Two hoses connect to the underside of a chiller's stainless bath, one to the pump and one for returning coolant. Each needs a connection through the floor. Heights are from the bath's inside floor.
- The floor is 1 mm thick, with a 12.1 mm hole. Nothing may stand above its inside face at the pump's connection.
- On the return side, a stainless pipe of 12 mm outside and 10 mm bore is welded on top, at height 0.
- Insulation fills the space down to −40 mm.
- The silicone hose has 10 mm bore and 3 mm wall. It is pushed on by 20 mm, and a 7 mm wide clip sits 3 mm from its end.
- Flow is up to 11 L/min at no more than 0.35 bar; keep at least 7 mm clear bore.
- Coolant is water with glycol or ethanol, −20 to 30 °C.
- Make one design serve both places: 3,000 a year.

The stub has to bring a hose joint out below 40 mm of insulation. Its length is therefore 40 + 3 mm clear + 20 mm under the hose = 63 mm, with the top flush with the bath's floor.

It is sawn from stainless 304 tube, 12 × 1.5 mm, and only the hose end is turned. The steel welds to the floor, and the tube's 9 mm bore needs no drilling. At 11 L/min the coolant moves at 183,000 mm³/s / 63.6 mm² = 2.9 m/s. The top face also backs the whole 1 mm wall of the return pipe.

The tip starts at 10.2 mm, which is 0.2 mm over the hose's bore, so the soft hose has to be wetted and worked over the edge. It widens to a 12 mm crest that stretches the hose by a fifth. Behind it a neck of 10.8 mm runs for 15 mm. The clip closes there, so the hose would have to drag it over the crest to come off.

The model, in build123d:

```python
"""Tank stub, hose end down: z = 0 is its tip, 63 mm below the bath's inside floor."""

from build123d import *

HEIGHT = 590
SKIN = 1
TANK_DEPTH = 190
SEAL = 5
TANK_Z = HEIGHT - SKIN - SEAL - TANK_DEPTH  # its floor, inside
STUB_Z, STUB_NECK = 331, [(5.1, 0), (6, 3), (6, 5), (5.4, 6), (5.4, 21), (6, 22)]  # radius, length: the clip sits behind a crest
STUB_TUBE = (12, 1.5)


def turned(*points):
    """A body of revolution from (radius, z) corners."""
    with BuildPart() as part:
        with BuildSketch(Plane.XZ):
            Polygon(*points, align=None)
        revolve(axis=Axis.Z)
    return part.part


r, bore, length = STUB_TUBE[0] / 2, STUB_TUBE[0] / 2 - STUB_TUBE[1], TANK_Z - STUB_Z

result = turned((bore, 0), *STUB_NECK, (r, length), (bore, length))
```
